- One of two blades of a crop sprayer's propeller that turns clockwise seen from above. It swings freely about an upright journal to stow.
- Journal: 7.95 mm diameter, 24 mm from the rotor axis.
- Space for the root: 10.6 mm between two flat plates, less a 1 mm washer above and a 0.6 mm wave spring below, both 14 mm across.
- Stop: a fixed wing, rounded to 1.5 mm radius, centred 12.8 mm inward of the journal and 8.5 mm to either side. The root must rest on it after swinging 98° from straight out.
- Tip no further than 300 mm from the rotor axis.
- Thrust per blade: 19 N at 3,800 rpm, up to 50 N at 6,000 rpm.
- Sun, chemicals, knocks from stubble; replaced often.
- 1,200 a year, plus spares.

Blades are consumables with a twisted shape, so moulding in glass-filled nylon pays even at this number. It is also tough enough for knocks.

The blade is 268 mm long from the journal, which puts the tip at 292 mm. Its chord peaks near 50 mm and the pitch falls from about 19° near the root to 9.5° at the tip. Thickness drops from 4.6 to 1.5 mm. Both edges keep a 0.8 mm land so that they fill.

Pull and thrust both load the root. At about 36 g and 6,000 rpm the pull is 0.036 × 628² × 0.122 = 1,730 N. The eye is 20 mm across and 9 mm thick with an 8.15 mm hole, so its 107 mm² sees 16 MPa.

Thrust bends the root as well. The thin blade lifts until the pull carries the thrust, which takes about √(EI / pull) beyond the wedge's end. With 6 GPa × 130 mm⁴ = 0.78 N m² and 1,700 N that is 21 mm. The wedge ends 27 mm from the journal, so the eye takes about 50 N × 48 mm = 2.4 N m. On its 160 mm³ this adds 15 MPa and makes 31 MPa in all. Moist glass-filled nylon breaks at about 100 MPa; the rest has to cover the peak at the hole's edge, heat and fatigue.

The shank's flanks stay straight to 11 mm from the journal; the stop touches at about 10 mm. Slots from below core the shank against sink marks, with ribs left along the pull. The shank then runs out into the blade as a wedge, without a step.

The model, in CadQuery:

```python
"""Blade CW. x runs outward from the journal's axis, z points up, and z = 0 is half the root's height."""

from math import radians, tan
import cadquery as cq

ROOT_D, ROOT_T, ROOT_HOLE = 20, 9, 8.15
ROOT_SHANK, ROOT_POINT, ROOT_END = 11, 27, (-0.8, 3.2)  # the root runs out into the blade as a wedge: its length, its point, and underside and top there
ROOT_SLOTS, ROOT_SLOT_W, ROOT_SKIN = ((3.5, 13.5, -5.4), (7, 20, 0), (3.5, 13.5, 5.4)), 2.2, 3.5  # from, to, y: the shank is cored from below, between ribs along the pull
BLADE_LAND = 0.8
BLADE = ((4, 7.6, -7.6, 4.6, 0, 0), (11, 9, -9.2, 4.6, 0, 0), (22, 12, -15.5, 4.6, 8, 0.2), (34, 15.5, -25, 4.5, 14.5, 0.4), (48, 17.5, -31, 4.3, 19, 0.5),
         (66, 18.5, -31, 4.1, 19.5, 0.6), (100, 18.5, -26, 3.8, 17, 0.8), (140, 17.5, -20.5, 3.3, 14.5, 1), (180, 16.5, -15.5, 2.8, 12.5, 1.2),
         (220, 15, -11, 2.3, 11, 1.4), (248, 14, -8, 2, 10, 1.5), (262, 12.5, -6, 1.7, 9.5, 1.6), (268, 9, -2, 1.5, 9.5, 1.6))
DRAFT = 1.5  # of moulded pieces


def aerofoil(x, lead, trail, thick, pitch, rise, hand):
    """One section of a blade, with a small land at both edges."""
    def point(share, lift):
        y = lead + (trail - lead) * share
        return hand * y, rise + y * tan(radians(pitch)) + lift

    swell = thick - BLADE_LAND
    form = ((0, 0), (0.1, 0.68), (0.32, 1), (0.66, 0.7), (1, 0))
    upper = [point(share, BLADE_LAND / 2 + 0.7 * swell * full) for share, full in form]
    lower = [point(share, -BLADE_LAND / 2 - 0.3 * swell * full) for share, full in form]
    return (
        cq.Workplane("YZ", origin=(x, 0, 0))
        .spline(upper)
        .lineTo(*lower[-1])
        .spline(lower[-2::-1], includeCurrent=True)
        .close()
        .val()
    )


def blade_root():
    """A solid eye and shank, which runs out into the blade as a wedge."""
    eye, half, (under, top) = ROOT_D / 2, ROOT_T / 2, ROOT_END
    side = (
        cq.Workplane("XZ")
        .polyline([(-ROOT_D, -half), (eye, -half), (ROOT_POINT, under), (ROOT_POINT, top), (eye, half), (-ROOT_D, half)])
        .close()
        .extrude(ROOT_D, both=True)
    )
    return (
        cq.Workplane("XY")
        .moveTo(0, -eye)
        .lineTo(ROOT_SHANK, -eye)
        .lineTo(ROOT_POINT, -1)
        .lineTo(ROOT_POINT, 1)
        .lineTo(ROOT_SHANK, eye)
        .lineTo(0, eye)
        .threePointArc((-eye, 0), (0, -eye))
        .close()
        .extrude(half, both=True, taper=DRAFT)
        .intersect(side)
    )


def root_coring():
    slots = cq.Workplane("XY")
    for start, end, y in ROOT_SLOTS:
        slots = slots.union(
            cq.Workplane("XY", origin=((start + end) / 2, y, -ROOT_T / 2))
            .slot2D(end - start, ROOT_SLOT_W)
            .extrude(ROOT_T - ROOT_SKIN, taper=DRAFT)
        )
    return slots


hand = -1

blade = cq.Solid.makeLoft([aerofoil(*row, hand) for row in BLADE])

result = (
    cq.Workplane(obj=blade)
    .union(blade_root())
    .cut(cq.Workplane("XY").cylinder(ROOT_T, ROOT_HOLE / 2))
    .cut(root_coring())
)
```
